Design the axle for the front wheel pair of a rubber track. It passes across a 25 mm square steel tube and is welded into it, with a wheel on each side. The axle does not turn.

From the middle plane, each wheel's bearing stack starts at 26 mm and is 34 mm long: two 6201 bearings, bore 12 mm, with a spacer between their inner rings. The inner rings are 18.4 mm in outside diameter. An M12 lock nut, 14.4 mm high, clamps each stack.

In the worst case one wheel takes half the laden machine's weight together with its share of track tension, 1.35 kN at the middle of its stack. Mud and water are normal. We need 40 a year.

The axle is welded in, which rules out leaded free-cutting steel, so I turn it from S355.

The middle is a barrel, 18 mm in diameter and 52 mm long. Its end faces are the shoulders that the inner rings are clamped against, and at 18 mm they stay inside the rings' 18.4 mm and never touch a seal.

The ends are 12 mm, as the bearings ask. With 1,350 N acting 17 mm out from the shoulder, bending is 23 N m, or 135 MPa, against a yield of 345 for S355 bar over 16 mm thick. Each end is 50 mm long: 34 for the stack and 14.4 for the nut leave just over 1.5 mm showing. That makes 152 mm overall, the same both ways round.

CAD program (FreeCAD, mm):

```python
"""Idler axle."""

import FreeCAD as App
import Part
from FreeCAD import Vector

LEAD_IN = 0.5
WHEEL_GAP = 52
IDLER_HUB = (58, 34)
AXLE_D, BARREL_D, AXLE_THREAD = 12, 18, 18


def revolved(*points):
    """A turned body from its half section (radius, z)."""
    corners = [Vector(r, 0, z) for r, z in points]
    section = Part.Face(Part.makePolygon(corners + corners[:1]))
    return section.revolve(Vector(0, 0, 0), Vector(0, 0, 1), 360)


hub = IDLER_HUB[1]

shoulder, r = WHEEL_GAP / 2, AXLE_D / 2
end = shoulder + hub + AXLE_THREAD - 2
half = [
    (BARREL_D / 2, shoulder - LEAD_IN),
    (BARREL_D / 2 - LEAD_IN, shoulder),
    (r, shoulder),
    (r, end - 1),
    (r - 1, end),
    (0, end),
]

result = revolved(*[(p[0], -p[1]) for p in reversed(half)], *half)
Part.show(result)
```
